At the undriven end of a linear axis, one piece closes the extruded base and supports the ball screw. Take the middle of the base's bottom edge as origin, y across and z up. The base's end face, 120 mm wide and 45 mm high, has M5 threads at (±37, 25) and 4 mm locating pins, standing out 6 mm, at (±51, 34.5); the one at y = 51 is a diamond pin, relieved along y. The screw's axis is at (0, 37) and carries a 6000 bearing, 26 mm outside and 8 mm wide, which must be free to move lengthwise. A cover 120 mm wide has its underside at z = 80. It runs 12 mm past the base and is held by M4 screws at y = ±23, 6 mm from its end. Four rubber bumpers, 10 mm across, stop the carriage at z = 72.5, at y = ±7 and ±21, against up to 600 N. Two axes a machine make 240 a year.

The bearing must line up with the screw, so its seat and the pin holes are machined together in one 12 mm plate of 6061-T6. The plate is 120 x 80 mm, which closes the end of the base and reaches up to the cover.

The seat is 26 mm across, bored to H7 so that the outer ring slides, and 8 mm deep. The bearing stands 0.5 mm proud of it and so can float as the screw warms. A 20 mm relief, 1 mm deeper, keeps the inner ring from rubbing. A 10.5 mm hole goes on through the plate. The pin holes are 7 mm deep, so the pins never bottom.

The bumpers are glued to the flat inner face. With 600 N at 72.5 mm, tipping about the bottom edge, the two M5 screws share 600 x 72.5 / 25 = 1,740 N, even without help from the cover. Their heads are sunk. Two M4 threads in the top edge hold the cover.

The part in CadQuery (millimetres):

```python
"""Idler plate."""

import cadquery as cq

M4_PITCH = 0.7
M5_CLEAR = 5.5  # ISO 273 medium
M5_COUNTERBORE = 9.5
SUNK = 0.4  # of a cap screw's head in its counterbore
DRILL_POINT = 0.3  # height of a 118 degree point over its diameter
LEAD_IN = 0.5
DOWEL_D, DOWEL_L, DOWEL_LEAD_IN, REAMED = 4, 12, 0.3, 0.2  # ISO 2338, half of it in each piece; what the reamer takes
MODULE_W = 120
END_T = 12
END_H = 80
COVER_SCREWS = 46
END_SCREWS = [(s * 37, 25) for s in (-1, 1)]
END_PINS = [(s * 51, 34.5) for s in (-1, 1)]
SCREW_H = 37
END_HOLE = 10.5
IDLER_BEARING = (10, 26, 8)


def turned(outline):
    """Revolves an outline of (diameter, height) points about z."""
    return cq.Workplane("XZ").polyline([(d / 2, h) for d, h in outline]).close().revolve(360, (0, 0), (0, 1)).val()


def tap(m, pitch, depth):
    """A blind thread, its tap drill three pitches deeper."""
    core, end = round(m - pitch, 1), depth + 3 * pitch
    return turned([(0, 0), (m, 0), (m, -depth), (core, -depth), (core, -end), (0, -end - DRILL_POINT * core)])


def seat(d, depth):
    """A bore for a bearing, seal or spigot, with its lead-in."""
    return turned([(0, 0), (d + 2 * LEAD_IN, 0), (d, -LEAD_IN), (d, -depth), (0, -depth)])


def pin_hole(depth, run_on=1):
    """Reamed for a dowel, with a lead-in at its mouth; the pilot drill runs on past the reamer."""
    mouth, pilot = DOWEL_D + 2 * DOWEL_LEAD_IN, DOWEL_D - REAMED
    return turned([
        (0, 0), (mouth, 0), (DOWEL_D, -DOWEL_LEAD_IN), (DOWEL_D, -depth),
        (pilot, -depth), (pilot, -depth - run_on), (0, -depth - run_on - DRILL_POINT * pilot),
    ])


PIN_ROOM = DOWEL_L / 2 + 1

cover_thread = tap(4, M4_PITCH, 9)
bearing_seat = seat(IDLER_BEARING[1], IDLER_BEARING[2])
dowel_hole = pin_hole(PIN_ROOM)

# Its outer face is x = 0, and it lies toward +x.
plate = cq.Workplane("XY").box(END_T, MODULE_W, END_H, centered=(False, True, False))

plate = (
    plate.faces("<X").workplane(origin=(0, 0, 0))
    .pushPoints(END_SCREWS)
    .cboreHole(M5_CLEAR, M5_COUNTERBORE, 5 + SUNK)
)

plate = (
    plate.faces(">Z").workplane(origin=(END_T / 2, 0, END_H))
    .rarray(1, COVER_SCREWS, 1, 2)
    .cutEach(lambda loc: cover_thread.moved(loc), True)
)

result = (
    plate.faces(">X").workplane(origin=(END_T, 0, 0))
    .pushPoints([(0, SCREW_H)])
    .cutEach(lambda loc: bearing_seat.moved(loc), True)
    .pushPoints([(0, SCREW_H)])
    .hole(20, IDLER_BEARING[2] + 1)  # clears the inner ring
    .pushPoints([(0, SCREW_H)])
    .hole(END_HOLE)
    .pushPoints(END_PINS)
    .cutEach(lambda loc: dowel_hole.moved(loc), True)
)
```
